Closing the rear of a pneumatic finger's base, this plate carries the pulleys that tension two lines. The base in front and the clamp around it are 50 by 34 mm with 3 mm corners. Positions are given from the vertical middle plane, both sides alike, and by height from the underside. M2 screws pass at 18.5, heights 3 and 31.5. An air fitting with a 12 mm hexagon passes centrally at height 18. Each line leaves at 18.5, height 11.75, as two 0.5 mm strands of 10 N; a 1 mm cord under tension leaves at 18.5, height 27, and both turn sideways. At 12 sit a fixed 2 mm pulley pin at height 8 and a slider, 5.6 wide and 6.8 deep with a 7.4 wide head in front, that stands on a 4 mm block at height 11.5; its pin is at 20.5 and can rise 2.5. Covers are held by M2 thread-forming screws at 11, height 31.4, and 4, height 3. Twenty a year.

The slider sets the thickness: at 7 mm it is guided over its full depth. Its slot is 6 mm wide and undercut from the front, so the slider goes in before the plate is mounted and cannot drop out when the cover is off. The undercut closes at 45°, which prints without support when the plate lies on its front face.

The loads are small, some 20 N at each pulley, so printed PLA is enough. The fixed pins are glued into holes 4 mm deep, drilled to size, and the cover screws form their thread in 1.7 mm holes.

Line and cord turn sideways as they leave, so those mouths are rounded to 1.5 mm to spare them. The fitting's hexagon is 13.9 mm over its corners and passes through a 14.4 mm hole. This leaves only 0.9 mm of plastic between hole and undercut. I accept that, since the slider presses downward on its block and hardly toward that web.

The model, in FreeCAD:

```python
"""Back plate."""

import FreeCAD as App
import Part
from FreeCAD import Vector

BASE_W = 50
BASE_H = 34
BASE_R = 3
SIDES = (-1, 1)
CHAIN_Y = 18.5
TENDON_HOLE = 2
TENDON_Z = 27
PLAY, LEAD_IN = 0.2, 0.3  # between printed pieces
PLATE_T = 7
AIR_Z = 18
SCREW_Z = (3, 31.5)
M2_CLEAR = 2.4
M2_PILOT = 1.7
SCREW_PLACES = [(side * CHAIN_Y, z) for side in SIDES for z in SCREW_Z]
FITTING_HOLE = 14.4
LINE_EXIT_D, LINE_EXIT_Z, SPARE_Z = 2.5, 11.75, 7.5
MOUTH_R = 1.5  # line and tendon turn over it as they leave the plate
PULLEY_Y, FIXED_Z, SLIDER_Z = 12, 8, 20.5
PIN_DEPTH = 4
SLOT_W, SLOT_Z, SLIDER_TRAVEL = 6, 11.5, 2.5
TEE_REACH, TEE_DEPTH = 0.9, 2  # the slot is undercut from the front and keeps the slider in
COVER_SCREWS = [(11, 31.4), (4, 3)]
COVER_SCREW_PLACES = [(side * y, z) for side in SIDES for y, z in COVER_SCREWS]
PIN_HOLE = 2.1


def hole(y, z, diameter, depth=PLATE_T):
    return Part.makeCylinder(diameter / 2, depth, Vector(0, y, z), Vector(-1, 0, 0))


def lead_in_hole(y, z, diameter, depth=PLATE_T):
    lead_in = Part.makeCone(diameter / 2 + LEAD_IN, diameter / 2, LEAD_IN, Vector(0, y, z), Vector(-1, 0, 0))
    return hole(y, z, diameter, depth).fuse(lead_in)


def tee(half_width, front):
    """Section of the slider's head and of its undercut, between two flanks at 45 degrees; x across the plate from its rear face."""
    shoulder = TEE_DEPTH - PLATE_T - (SLOT_W / 2 - half_width) / 2
    half = [(front, half_width + TEE_REACH), (shoulder, half_width + TEE_REACH), (shoulder + TEE_REACH, half_width)]
    points = [Vector(x, -y, 0) for x, y in half] + [Vector(x, y, 0) for x, y in reversed(half)]
    return Part.Face(Part.makePolygon(points + points[:1]))


def slot(y, top):
    """Slot of a slider, with its round end centred at the height top."""
    r = SLOT_W / 2
    a, b = Vector(0, y - r, SLOT_Z), Vector(0, y + r, SLOT_Z)
    c, d = Vector(0, y + r, top), Vector(0, y - r, top)
    edges = [
        Part.LineSegment(a, b).toShape(),
        Part.LineSegment(b, c).toShape(),
        Part.Arc(c, Vector(0, y, top + r), d).toShape(),
        Part.LineSegment(d, a).toShape(),
    ]
    return Part.Face(Part.Wire(edges)).extrude(Vector(-PLATE_T, 0, 0))


undercut, round_end = tee(SLOT_W / 2, -PLATE_T), SLIDER_Z + SLIDER_TRAVEL - PLAY
part = Part.makeBox(PLATE_T, BASE_W, BASE_H, Vector(-PLATE_T, -BASE_W / 2, 0))
part = part.makeFillet(BASE_R, [e for e in part.Edges if abs(e.Length - PLATE_T) < 1e-6])

for side in SIDES:  # slots of the sliders
    part = part.cut(slot(side * PULLEY_Y, round_end))
    head = undercut.translated(Vector(0, side * PULLEY_Y, SLOT_Z))
    part = part.cut(head.extrude(Vector(0, 0, round_end + 2 * PLAY - SLOT_Z)))

holes = [lead_in_hole(0, AIR_Z, FITTING_HOLE)]
holes += [hole(y, z, M2_CLEAR) for y, z in SCREW_PLACES]
holes += [hole(side * CHAIN_Y, z, TENDON_HOLE) for side in SIDES for z in (TENDON_Z, SPARE_Z)]
holes += [hole(side * CHAIN_Y, LINE_EXIT_Z, LINE_EXIT_D) for side in SIDES]
holes += [lead_in_hole(side * PULLEY_Y, FIXED_Z, PIN_HOLE, PIN_DEPTH) for side in SIDES]
holes += [lead_in_hole(y, z, M2_PILOT) for y, z in COVER_SCREW_PLACES]  # the covers' screws form their own thread
for tool in holes:
    part = part.cut(tool)
part = part.removeSplitter()

mouths = [Vector(0, side * CHAIN_Y, z) for side in SIDES for z in (TENDON_Z, LINE_EXIT_Z)]
rims = [e for e in part.Edges if any(e.CenterOfMass.distanceToPoint(p) < 0.01 for p in mouths)]
result = part.makeFillet(MOUTH_R, rims)
Part.show(result)
```
